This part shuts the gearbox of an electric chain hoist, supports two shaft ends and carries the electrics. Heights (mm) run outward from its joint with the gear case; places are (back, up) from the main axis.
- Pinion shaft, (0, 0): bearing 626 at 0 to 6, up to 0.2 kN.
- Clutch shaft, (-33.2, -2.1): bearing 608, sealed, at 0 to 7, up to 0.5 kN. The shaft comes out through the lid, and a socket has to reach its M8 nut. Setting the nut slides the shaft through the bearing.
- Case: M5 screws at (27, -39), (2, 51), (39.5, 26) and (-49, -36.5), with 8 mm dowel sleeves standing out 3.8 at the first two; M4 screw at (-58.5, 52).
- Electrics plate at 20.5: M4 screws at (24, 2) and (-36, 34), and the mains earth at (24, -17).
- Grease is filled through an M10 x 1 vent plug.
- 5,000 a year.

The bearing loads are small, so the lid can be a thin shell: a 3 mm web inside a rim 6 mm high, with 2.5 mm ribs from the bearing hubs to screw columns. Hubs, ribs and tall bosses all rise from the outer side, which suits a simple die. At 5,000 a year I cast it in A380. The metal also gives the mains earth a conducting seat, which plastic would not.

Both bearings are pressed into the lid, and the shafts slide in them. The clutch shaft needs this, since its nut draws it along. Its hub is open at the top, with a shoulder over the bearing's outer ring and room for the nut. The pinion shaft's hub is closed and keeps the grease in.

The shafts' other bearings sit in the case. Joint face, bearing seats and sleeve holes are therefore cut in one set-up, so that the sleeves bring the seats into line.

Three bosses reach up to the electrics plate and are tapped M4. A fourth takes the vent plug.

CAD program (CadQuery, mm):

```python
"""Gear lid. From the main axis x runs back and y up; z runs outward, with the joint face at z = LID_X (121.5), so the brief's heights are z - LID_X."""

import cadquery as cq
import math

DRAFT, BLEND, CORNER = 2, 1.2, 2.7  # die castings: draft of cores and bosses, radius at their roots, and in plan
DIE_STOCK = 0.5
BODY_Y = 84
THREAD_DEEP = {3: 6.5, 4: 9, 6: 17}  # of blind holes in the castings
BEARINGS = {"6005": (25, 47, 12), "6003": (17, 35, 10), "6201": (12, 32, 10), "6002": (15, 32, 9), "6000": (10, 26, 8), "609": (9, 24, 7), "608": (8, 22, 7), "626": (6, 19, 6)}
SEAT_GRIP = 0.015
SEAT_PLAY = 0.012
HOUSED = ("608", "626", "6201")  # these are pressed into their seats and slide on their journals; the others are pressed onto their shafts and slide into their seats
LEAD_IN, END_PLAY = 0.5, 0.2  # at the mouth of a seat, and behind one bearing of each shaft
STAGE_1, STAGE_2, STAGE_3 = (0.7, 11, 84), (1, 11, 52), (1.5, 12, 50)
CENTRES_1, CENTRES_2, CENTRES_3 = (m * (pinion + wheel) / 2 for m, pinion, wheel in (STAGE_1, STAGE_2, STAGE_3))
SECOND_ANGLE = 141
CLUTCH_ANGLE = SECOND_ANGLE + math.degrees(math.acos((CENTRES_1**2 + CENTRES_3**2 - CENTRES_2**2) / (2 * CENTRES_1 * CENTRES_3)))
SECOND_AT = (CENTRES_3 * math.cos(math.radians(SECOND_ANGLE)), CENTRES_3 * math.sin(math.radians(SECOND_ANGLE)))
CLUTCH_AT = (CENTRES_1 * math.cos(math.radians(CLUTCH_ANGLE)), CENTRES_1 * math.sin(math.radians(CLUTCH_ANGLE)))
LID_X = 121.5
LID_WEB = 3
LID_SEAT = 6
LID_CAP = 3.5
CASE_ROOM = [((0, 0), 40), (SECOND_AT, 27.2), (CLUTCH_AT, 30.2)]  # round the three wheels
CASE_SCREWS = [(27, -39), (2, 51), (39.5, 26), (-49, -36.5)]  # the first two pass through dowel sleeves
SLEEVE_SLIP = 8.04
SLEEVE_DEEP = 4.2
CASE_COLUMN = 13.6
LID_WALL = 4
LID_EAR = 8.4
LID_SCREW = (-58.5, 52)
FILLER_AT, FILLER_X, FILLER, FILLER_HEAD = (-54, 12), LID_X + 8, (10, 1, 8), (14, 3, 5)  # the vent plug: thread, pitch and length; collar, height and key
PANEL_X = 142
PANEL_SCREWS, EARTH_AT = [(24, 2), (-36, 34)], (24, -17)
CLEARANCE = {2.5: 2.9, 4: 4.5, 5: 5.5, 6: 6.6, 8: 8.4}
COARSE = {2.5: 0.45, 3: 0.5, 4: 0.7, 5: 0.8, 6: 1, 8: 1.25}


def slope(degrees):
    return math.tan(math.radians(degrees))


def polar(radius, degrees):
    return radius * math.cos(math.radians(degrees)), radius * math.sin(math.radians(degrees))


def post(places, d, root, tip, draft=0):
    """Bosses, cores or holes along z, d across at the tip and wider at the root by their draft."""
    height = abs(tip - root)
    wide = d + 2 * height * slope(draft)
    if draft:
        low, high = (wide, d) if root < tip else (d, wide)
        pin = cq.Solid.makeCone(low / 2, high / 2, height)
    else:
        pin = cq.Solid.makeCylinder(d / 2, height)
    pins = [pin.moved(cq.Location((x, y, min(root, tip)))) for x, y in places]
    return cq.Workplane(obj=cq.Compound.makeCompound(pins))


def tapped(body, places, d, mouth, end):
    """Blind tapped holes along z; the drill goes two pitches further."""
    way = math.copysign(1, end - mouth)
    return body.cut(post(places, d, mouth, end)).cut(post(places, d - COARSE[d], mouth, end + way * 2 * COARSE[d]))


def rib(start, end, thick, root, tip, draft=DRAFT):
    """A drafted rib between two places, standing along z."""
    (ax, ay), (bx, by) = start, end
    length, wide = math.dist(start, end), thick + 2 * abs(tip - root) * slope(draft)
    return (
        cq.Workplane(cq.Plane(origin=(ax, ay, 0), xDir=(ay - by, bx - ax, 0), normal=(bx - ax, by - ay, 0)))
        .polyline([(-wide / 2, root), (wide / 2, root), (thick / 2, tip), (-thick / 2, tip)])
        .close()
        .extrude(length)
    )


def drafted(outline, wide, narrow, angle=DRAFT):
    """Extrudes an outline, with draft, from the height at which it is widest."""
    prism = cq.Solid.extrudeLinear(outline, [], cq.Vector(0, 0, narrow - wide), angle)
    return cq.Workplane(obj=prism).translate((0, 0, wide))


def blend(body, z, radius=BLEND):
    """Rounds the roots of the walls, ribs and bosses that stand on the floor at z."""
    return body.faces("|Z").filter(lambda face: abs(face.Center().z - z) < 0.001).edges().fillet(radius)


def faced(body, low, high):
    """Takes off the stock below and above these heights."""
    return body.intersect(cq.Workplane(origin=(0, 0, low)).box(4 * BODY_Y, 4 * BODY_Y, high - low, centered=(True, True, False)))


def seat_diameter(name):
    return BEARINGS[name][1] + (-SEAT_GRIP if name in HOUSED else SEAT_PLAY)


def bearing_seat(body, at, name, mouth, floor):
    d = seat_diameter(name)
    return body.cut(post([at], d, mouth, floor)).cut(post([at], d, mouth, mouth + math.copysign(LEAD_IN, floor - mouth), 45))


def cored(at, d, mouth, end, draft=3, tip=0.8):
    """A cast hole, d across at the mouth; a blind one has a rounded tip."""
    pin = post([at], d - 2 * abs(end - mouth) * slope(draft), mouth, end, draft)
    if tip:
        pin = pin.edges(">Z" if end > mouth else "<Z").fillet(tip)
    return pin


def case_outline(grow, column, ear):
    """The gear case's room, grown all round, with screw columns and the lid screw's ear of those diameters or, if they are negative, less them."""
    circles = [(at, r + grow) for at, r in CASE_ROOM]
    normals = [
        math.degrees(math.atan2(b[1] - a[1], b[0] - a[0]) - math.acos((ra - rb) / math.dist(a, b)))
        for (a, ra), (b, rb) in zip(circles, circles[1:] + circles[:1])
    ]

    def on_circle(k, degrees):
        (x, y), r = circles[k % len(circles)]
        dx, dy = polar(r, degrees)
        return x + dx, y + dy

    room = cq.Workplane().moveTo(*on_circle(0, normals[-1]))
    for k, normal in enumerate(normals):
        sweep = (normal - normals[k - 1]) % 360
        room = room.threePointArc(on_circle(k, normals[k - 1] + sweep / 2), on_circle(k, normal))
        room = room.lineTo(*on_circle(k + 1, normal))
    room = room.close().extrude(-1)
    for places, d in ((CASE_SCREWS, column), ([LID_SCREW], ear)):
        discs = post(places, abs(d), -1, 0)
        room = room.union(discs) if d > 0 else room.cut(discs)
    corner = math.copysign(CORNER, column)
    return room.faces(">Z").val().outerWire().offset2D(corner)[0].offset2D(-corner)[0]


LID_SEATS = [(CLUTCH_AT, "608"), ((0, 0), "626")]


def gear_lid_casting():
    foot, floor, top = LID_X - DIE_STOCK, LID_X + LID_WEB, LID_X + LID_SEAT
    lid = drafted(case_outline(LID_WALL, CASE_COLUMN - 0.6, LID_EAR), foot, top)
    lid = lid.cut(drafted(case_outline(1, 2 - CASE_COLUMN, -LID_EAR), top, floor, 6))
    lid = lid.union(post(PANEL_SCREWS + [EARTH_AT], 8.5, floor, PANEL_X, DRAFT))
    lid = lid.union(post([FILLER_AT], FILLER_HEAD[0], floor, FILLER_X, 3))
    for at, name in LID_SEATS:
        lid = lid.union(post([at], BEARINGS[name][1] + 6.5, floor, LID_X + BEARINGS[name][2] + LID_CAP, DRAFT))
    for start, end in [((0, 0), at) for at in (CLUTCH_AT, *CASE_SCREWS[1:3])] + [(CLUTCH_AT, at) for at in (CASE_SCREWS[3], PANEL_SCREWS[1])]:
        lid = lid.union(rib(start, end, 2.5, floor, top - 0.5, 4))
    lid = blend(lid, floor)
    for at, name in LID_SEATS:
        _, outside, width = BEARINGS[name]
        lid = lid.cut(cored(at, outside - DIE_STOCK, foot, LID_X + width - DIE_STOCK, 4))
        lid = lid.cut(cored(at, outside - 4, foot, LID_X + width + 1, 4))
    lid = lid.cut(cored(CLUTCH_AT, BEARINGS["608"][1] - 3, foot, LID_X + BEARINGS["608"][2] + LID_CAP, 4, 0))  # the clutch shaft ends outside
    return lid.cut(cored(FILLER_AT, FILLER[0] - 2, FILLER_X, foot, 3.5, 0))


lid = faced(gear_lid_casting(), LID_X, PANEL_X)
for at, name in LID_SEATS:
    lid = bearing_seat(lid, at, name, LID_X, LID_X + BEARINGS[name][2] + END_PLAY)
lid = lid.cut(post(CASE_SCREWS, CLEARANCE[5], LID_X, LID_X + LID_SEAT))
lid = lid.cut(post(CASE_SCREWS[:2], SLEEVE_SLIP, LID_X, LID_X + SLEEVE_DEEP))
lid = lid.cut(post([LID_SCREW], CLEARANCE[4], LID_X, LID_X + LID_SEAT))
lid = lid.cut(post([FILLER_AT], FILLER[0], LID_X, FILLER_X))  # M10 x 1
lid = tapped(lid, PANEL_SCREWS + [EARTH_AT], 4, PANEL_X, PANEL_X - THREAD_DEEP[4])

result = lid
```
